A hand-sized hatch on an unmanned aircraft's back gives access to its ignition and throttle. The hatch has its own hinge and bolts; it needs a ledge to rest on when shut.

Datum: the wing's chord plane, x forward, y from the centre line.
- The opening is 190 mm long (x = −640 to −450) and 176 mm wide, with 35 mm corners, in a skin 1.5 mm thick.
- The hatch is equally thick and 1.2 mm smaller all round. It must lie flush.
- The skin's outer face is crowned. On the centre line it stands about 72, 71 and 56 mm above the datum at x = −450, −545 and −640; at the opening's sides it is about 20 mm lower.
- A hand with a tool must still pass.
- Rain and sun; a press of the hand when shutting.
- Quantity: 40 a year.

A frame bonded behind the skin does the job. It is a band 16 mm wide, half of it behind the skin for the bond and half in the opening. The hatch is 1.2 mm smaller than the opening, so it still rests on 6.8 mm all round. The clear window is 174 x 160 mm, enough for a hand.

The band is 2 mm thick and follows the crown of the skin. Its upper face lies 0.15 mm below the skin's inner face; that is the glue line, and it leaves the equally thick hatch flush.

It has no screw bosses, since hinge and bolts hold the hatch. A doubly curved ring in small numbers suits sintered PA12, which needs no tool.

CAD program (FreeCAD, mm):

```python
"""Rear hatch seat."""

import math
import FreeCAD as App
import Part
from FreeCAD import Vector

GLUE = 0.15  # bond line
DRAFT = 2  # of the formed halves, degrees
# x, half width, keel, widest line, top
POD_ROWS = ((-760, 62, 316, 391, 402), (-690, 92, 286, 402, 443), (-640, 111, 267, 410, 474), (-560, 135, 245, 417, 493), (-440, 156, 229, 423, 501),
            (-210, 165, 223, 430, 506), (40, 164, 222, 429, 504), (210, 153, 222, 414, 499), (380, 131, 224, 389, 482),
            (545, 103, 247, 359, 441), (660, 72, 283, 339, 392), (725, 42, 306, 328, 359), (750, 22, 313, 324, 341),
            (758, 10, 318, 323, 331), (760, 4, 320, 323, 326))
POD_FULL, POD_LEAN, POD_WALL = 2.5, 0.22, 1.5
REAR_HATCH = (-545, 190, 176, 35)
WING_Z, INCIDENCE = 452, 3
NOSE, SWEEP, TAIL, TAPER = 14, 0.051, -566, 0.083  # edges at y = 0 and their slopes
THICK, CAMBER = 0.12, 0.025
CENTRE_ROWS = ((0, 48, -688, 0.55, 0), (70, 48, -688, 0.7, 2), (89, 48, -674, 0.8, 4), (102, 48, -649, 0.85, 5), (113, 48, -621, 0.9, 6),
               (123, 48, -598, 0.95, 7), (138, 48, -577, 1, 9), (152, 40, -566, 1, 10), (176, 21, -557, 1, 8), (220, 6, -549, 1, 3),
               (270, 0.5, -543.6, 1, 0.3), (314, -2, -540, 1, 0), (360, -4.4, -536, 1, 0))  # y, leading edge, trailing edge, share of the aerofoil, swell of the blend
WING_PLANE = App.Placement(Vector(0, 0, WING_Z), App.Rotation(Vector(0, 1, 0), -INCIDENCE))


def tan(degrees):
    return math.tan(math.radians(degrees))


def lines(*points):
    return [Part.LineSegment(a, b).toShape() for a, b in zip(points, points[1:])]


def spline(points):
    curve = Part.BSplineCurve()
    curve.interpolate(Points=points, Parameters=[float(i) for i in range(len(points))])
    return curve.toShape()


def crossing(function, inside, outside):
    """Where a function that is positive at inside passes zero."""
    for _ in range(32):
        middle = (inside + outside) / 2
        inside, outside = (middle, outside) if function(middle) > 0 else (inside, middle)
    return inside


def faired(rows, count=900):
    """Rows at even steps, on curves that pass through the given ones and never overshoot them."""
    steps = [math.hypot(b[0] - a[0], max(abs(v - u) for u, v in zip(a[1:], b[1:]))) for a, b in zip(rows, rows[1:])]
    rates = [[(v - u) / h for u, v in zip(a, b)] for a, b, h in zip(rows, rows[1:], steps)]
    slopes = [rates[0], *([2 * p * q / (p + q) if p * q > 0 else 0 for p, q in zip(a, b)] for a, b in zip(rates, rates[1:])), rates[-1]]
    run, out = [0], []
    for h in steps:
        run.append(run[-1] + h)
    for i in range(count):
        s = i * run[-1] / (count - 1)
        k = max(j for j in range(len(steps)) if run[j] <= s)
        t, h = (s - run[k]) / steps[k], steps[k]
        out.append(tuple((1 + 2 * t) * (1 - t) ** 2 * a + t * (1 - t) ** 2 * h * p + t * t * (3 - 2 * t) * b + t * t * (t - 1) * h * q
                         for a, b, p, q in zip(rows[k], rows[k + 1], slopes[k], slopes[k + 1])))
    return out


POD_FINE = faired(POD_ROWS)
CENTRE_FINE = faired(CENTRE_ROWS)


def row_at(fine, x):
    """The row at x, and the slope of each of its sizes."""
    k = next((i for i, row in enumerate(fine) if row[0] >= x), len(fine) - 1)
    k = max(k, 1)
    slopes = [(v - u) / (fine[k][0] - fine[k - 1][0]) for u, v in zip(fine[k - 1], fine[k])]
    return [u + s * (x - fine[k - 1][0]) for u, s in zip(fine[k - 1], slopes)], slopes


def sunk(x, depth):
    """Half width, widest line and top at x of the surface that lies depth under the pod's outside."""
    (_, w, _, mid, top), (_, dw, _, _, dtop) = row_at(POD_FINE, x)
    return w - depth * math.hypot(1, dw, 0.4), mid, top - depth * math.hypot(1, dtop)


def flank(row, t):
    """y and z of a section's outline: t runs from 0 at the widest line to 1 at the top."""
    w, mid, top = row
    rise = math.sin(t * math.pi / 2) ** (2 / POD_FULL)
    y = w * (1 - POD_LEAN * rise) * math.cos(t * math.pi / 2) ** (2 / POD_FULL) if t < 1 else 0
    return y, mid + (top - mid - y * tan(DRAFT)) * rise


def top_height(x, y, depth):
    row = sunk(x, depth)
    return flank(row, crossing(lambda t: flank(row, t)[0] - abs(y), 0, 1))[1]


def edges_at(y):
    return NOSE - SWEEP * y, TAIL + TAPER * y


def ordinate(u):
    """Height over chord of a NACA four-digit section's top at the fraction u of its chord."""
    half = 5 * THICK * (0.2969 * u ** 0.5 - 0.126 * u - 0.3516 * u ** 2 + 0.2843 * u ** 3 - 0.1036 * u ** 4)
    return half + CAMBER * (1 - ((u - 0.4) / (0.4 if u < 0.4 else 0.6)) ** 2)


def pod_rise(x, y):
    """How far the pod's inner face stands above the wing's chord plane, at x and y on that plane."""
    rise = 0
    for _ in range(3):
        spot = WING_PLANE.multVec(Vector(x, y, rise))
        rise += (top_height(spot.x, y, POD_WALL) - spot.z) * math.cos(math.radians(INCIDENCE))
    return rise


def centre_point(u, y):
    """The inner face of the centre section's top: the aerofoil, and the pod's back blended into it."""
    (_, front, rear, share, swell), _ = row_at(CENTRE_FINE, abs(y))
    nose, tail = edges_at(abs(y))
    x, wing = front - u * (front - rear), ordinate(u) * (nose - tail)
    back = max(pod_rise(x, y), 0)
    high = (back ** 3 + (max(wing, 0) * share) ** 3) ** (1 / 3) + swell * math.sin(math.pi * u) ** 2
    return Vector(x, y, high + 0.3 * u - 0.3 * (1 - u) * (back == 0))


def centre_section(y, out, first, drop):
    points = []
    for k in range(first, 31):
        u = (1 - math.cos(k * math.pi / 34)) / (1 - math.cos(30 * math.pi / 34))
        near = min(u, 0.99)
        along = centre_point(near + 2e-3, y) - centre_point(near - 2e-3, y)
        normal = (centre_point(near, y + 2) - centre_point(near, y - 2)).cross(along).normalize()
        p = centre_point(u, y) + normal * out
        points.append(Vector(p.x, y, p.z))
    corners = [Vector(points[-1].x - 0.05 * drop, y, -drop), Vector(points[0].x + 0.05 * drop, y, -drop)]
    return Part.Wire([spline(points), *lines(points[-1], *corners, points[0])])


def spine_body(depth):
    """The middle of the centre section's top, depth under the outside."""
    sections = [centre_section(y, POD_WALL - depth, 4, 6) for y in range(-126, 127, 7)]
    return Part.makeLoft(sections, True, False, False, 8)


def rear_hatch_block(grow, z0, z1):
    x, length, width, r = REAR_HATCH
    box = Part.makeBox(length + 2 * grow, width + 2 * grow, z1 - z0, Vector(x - length / 2 - grow, -width / 2 - grow, z0))
    return box.makeFillet(r + grow, [e for e in box.Edges if e.BoundBox.ZLength > 1])


rim = rear_hatch_block(8, 5, 120)
window = rear_hatch_block(-8, 0, 120)

frame = spine_body(POD_WALL + GLUE).common(rim)
frame = frame.cut(spine_body(POD_WALL + GLUE + 2))
frame = frame.cut(window)

result = frame.removeSplitter()
Part.show(result)
```
